- Covers the power terminals on a motor's top; removed to change the cable.
- Datum: the motor's flat top, midway between two M3 threads at x = ±13.5; y rearward.
- A rubber mat, 0.8 mm when squeezed, lies underneath.
- It must clear, heights from the datum:
  - cable clamp, 20.8 × 6.2 mm, centred at y = -8.4; screw heads to 12.0 mm high
  - earth lug and leads, within x = ±8.1 near y = 0; the earth wire loops out to about x = 12 near y = 8
  - three splices from y = 3.6 to 11.6, within 9.3 mm of the middle, to 11.9 mm high
- The cable leaves forward, its axis 5.4 mm high, in a slide-in grommet with a round top and sides that lean in by 2°: 11.8 mm wide at the motor, 11.4 mm at the cable's axis.
- Room: 15 mm high; a connector base begins at y = 26.5.
- 325 V inside; IP40; about 90 °C.
- Yearly: 3,000.

A cover over 325 V splices should insulate and resist flame: PA6-GF30 V0, moulded foot down with 1.8 mm walls.

The contents set the height. The ceiling lies 12.2 mm above the motor, 0.2 mm over the clamp's screw heads, and the top at 14 mm. The foot measures 37 × 28 mm. Above a 2.5 mm band the sides slope in to 22 mm at the top, since the contents are widest low down.

The screws sit in open notches, 6.4 mm wide, on ledges 3 mm thick. A driver reaches them from above, and short screws will do. Inside, the notches' walls come to 8.5 mm from the middle, just clear of the earth lug.

A doorway, open at the foot, is 11.5 mm wide there and 11.2 mm at the cable's axis, 0.2 mm less than the grommet, which it grips. The housing therefore goes straight down over a cable that is already clamped and wired. The core forms doorway and screw holes.

CAD program (build123d, mm):

```python
"""Terminal housing. Goes over clamp, splices and earth screw once they are wired, with a doorway for the grommet."""

from math import radians, sin, sqrt, tan
from build123d import *

DRAFT = 1
ROOT_R = 0.5
BOX_L = 28
BOX_W = 37
BOX_TOP_W = 22
BOX_H = 13.2
BOX_FOOT = 2.5
BOX_WALL, BOX_LEDGE, BOX_NOTCH_W, BOX_SCREW_X = 1.8, 3, 6.4, 13.5
MAT_FITTED = 0.8
CABLE_H = 5.4
GROMMET_W = 10.8
M3_CLEAR = 3.4
FOOT = (Align.CENTER, Align.CENTER, Align.MIN)


def slope(angle):
    return tan(radians(angle))


def rounded_path(corners):
    """Each corner as its point, or as the start, middle and end of the arc that rounds it."""
    path = []
    for before, corner, after in zip([corners[-1], *corners], corners, [*corners[1:], corners[0]]):
        p = Vector(*corner[:2])
        if len(corner) == 2:
            path.append([p])
            continue
        a, b = ((Vector(*q[:2]) - p).normalized() for q in (before, after))
        half, r = a.get_angle(b) / 2, corner[2]
        path.append([p + a * r / slope(half), p + (a + b).normalized() * (r / sin(radians(half)) - r), p + b * r / slope(half)])
    return path


def shape_of(corners, plane=Plane.XY):
    path, edges = rounded_path(corners), []
    for here, following in zip(path, [*path[1:], path[0]]):
        if len(here) == 3:
            edges.append(Edge.make_three_point_arc(*here))
        if (here[-1] - following[0]).length > 1e-6:
            edges.append(Edge.make_line(here[-1], following[0]))
    face = Face(Wire(edges))
    return plane * (face if face.normal_at().Z > 0 else -face)


def section(corners):
    """An outline (x, z) that stands across the motor, to extrude along y."""
    return shape_of(corners, Plane.XZ)


def level(z):
    return Plane.XY.offset(z)


def box_body(wall):
    """The terminal housing's outside, or with a wall its inside; z is up from its foot, y along the motor."""
    half, top = BOX_W / 2, BOX_TOP_W / 2
    slant = wall * sqrt(1 + ((half - top) / (BOX_H - BOX_FOOT)) ** 2) - wall * (half - top) / (BOX_H - BOX_FOOT)
    side = [(half - wall, 0), (half - wall - 0.05, BOX_FOOT - wall / 3, 1), (top - slant, BOX_H - wall, 0.6)]
    with BuildPart() as body:
        extrude(section([*side, *[(-x, *rest) for x, *rest in reversed(side)]]), BOX_L, both=True)
        with BuildSketch():
            Rectangle(2 * BOX_W, BOX_L - 2 * wall)
        extrude(amount=BOX_H + 1, taper=DRAFT, mode=Mode.INTERSECT)
        with BuildSketch(level(0 if wall else BOX_LEDGE)):
            with Locations(*[(way * (BOX_SCREW_X + BOX_NOTCH_W), 0) for way in (-1, 1)]):
                SlotCenterToCenter(2 * BOX_NOTCH_W, BOX_NOTCH_W + 2 * wall)
        extrude(amount=BOX_H, taper=-DRAFT, mode=Mode.SUBTRACT)
        if wall:
            fillet([edge for edge in body.edges() if abs(edge.center().Y) > BOX_L / 2 - wall - 1 and edge.center().Z > 0.1], ROOT_R)
    return body.part


def arch(wide, foot, y):
    """The outline of the cable's doorway, standing across the motor at y; its foot lies that far under the cable's axis."""
    half, lean = wide / 2, slope(2) * (foot + wide / 2)
    return shape_of([(-half - lean, -foot), (half + lean, -foot), (half, half, half - 0.2), (-half, half, half - 0.2)], Plane.XZ.offset(-y))


def doorway():
    return extrude(Pos(0, 0, CABLE_H - MAT_FITTED) * arch(GROMMET_W, CABLE_H, -BOX_L / 2), BOX_WALL + 1, dir=(0, 1, 0))


with BuildPart() as box:
    add(box_body(0))
    add(box_body(BOX_WALL), mode=Mode.SUBTRACT)
    with Locations((-BOX_SCREW_X, 0), (BOX_SCREW_X, 0)):
        Cone(M3_CLEAR / 2 + 0.1, M3_CLEAR / 2, BOX_LEDGE, align=FOOT, mode=Mode.SUBTRACT)
    add(doorway(), mode=Mode.SUBTRACT)

result = box.part
```
